A high-voltage coil pack of about 100 kg stops 20 mm short of the clamped height at top and bottom, and a ring must fill each of these spaces, so that the clamping force reaches the pack. The pack lies between 179 and 197 mm radius. On one side (-x) it bulges to a flat whose inner face is 203 mm from the axis. At the top, an insulated lead 13 mm across rises from the pack at x = 125.5 mm, y = 140 mm, and is already joined when the ring goes on. The ring must insulate 10 kV in oil at 100 C. One design should serve both ends; that makes 1,200 a year.

The ring has to press on the whole end of the pack, so it copies the pack's outline, 18 thick with the same bulge, and is 20 high. It is wound from paper like the rest of the coil's insulation, so it dries, shrinks and soaks up oil together with it.

The lead gets a notch 15 wide, which leaves 1 all round. A closed hole would have to be threaded over the whole lead. The notch instead runs out through the outer side, toward +x, and passes the lead sideways. Its round end is centred on the lead, and 1.5 of paper remains on the inner side, so the ring stays in one piece.

The lower ring has no lead to pass, but carries the same notch. It costs a little bearing area there and saves a second design.

The part in build123d (millimetres):

```python
"""HV inner collar. Fills the margin at each end of its pack; the winding's start rises through the notch."""

from math import acos, atan2, cos, degrees, hypot, radians, sin, sqrt
from build123d import *

COIL_H = 740
DUCT = 5
HV_MARGIN = 20
CORE_TUBE = (132, 134)
LV_OUTER = (153, 167)
HV_INNER = (179, 197)
BAR_W, BAR_T = 80, 12
STRAND_D, LEAD_PAPER, LEAD_PLAY = 9, 2, 2  # 50 mm2, its covering, and the play in a guide
LEAD_D = STRAND_D + 2 * LEAD_PAPER
LEAD_PITCH = 28
DELTA_OFFSET = 5 * LEAD_PITCH
HV_START_X, HV_START_HOLE = sqrt((sum(HV_INNER) / 2) ** 2 - DELTA_OFFSET ** 2), LEAD_D + LEAD_PLAY


def polar(r, angle):
    return r * cos(radians(angle)), r * sin(radians(angle))


def bulge_of(bars):
    """The round former under one or two LV bars, the reach and half width of the flat over them, and the lean of the flanks beside it."""
    former = (CORE_TUBE[0], LV_OUTER[1])[bars - 1]
    reach, flat = former + bars * BAR_T, BAR_W / 2 + (bars - 1) * DUCT
    return former, reach, flat, degrees(atan2(flat, reach) + acos(former / hypot(reach, flat)))


def coil_plan(r, bars):
    """The outline at that radius, which bulges toward -x over one or two LV bars."""
    former, reach, flat, lean = bulge_of(bars)
    with BuildSketch() as plan:
        with BuildLine():
            bulge = Polyline(polar(former, 180 - lean), (-reach, flat), (-reach, -flat), polar(former, 180 + lean))
            ThreePointArc(bulge @ 1, (former, 0), bulge @ 0)
        make_face()
        if r > former:
            offset(amount=r - former)
    return plan.sketch


def coil(radii, bars, h=COIL_H):
    with BuildPart() as part:
        extrude(coil_plan(radii[1], bars), amount=h)
        extrude(coil_plan(radii[0], bars), amount=h, mode=Mode.SUBTRACT)
    return part.part


with BuildPart() as part:
    add(coil(HV_INNER, 2, HV_MARGIN))
    with Locations((HV_START_X, DELTA_OFFSET)):
        Hole(HV_START_HOLE / 2)
        Box(2 * HV_START_HOLE, HV_START_HOLE, HV_MARGIN, align=(Align.MIN, Align.CENTER, Align.MIN), mode=Mode.SUBTRACT)

result = part.part
```
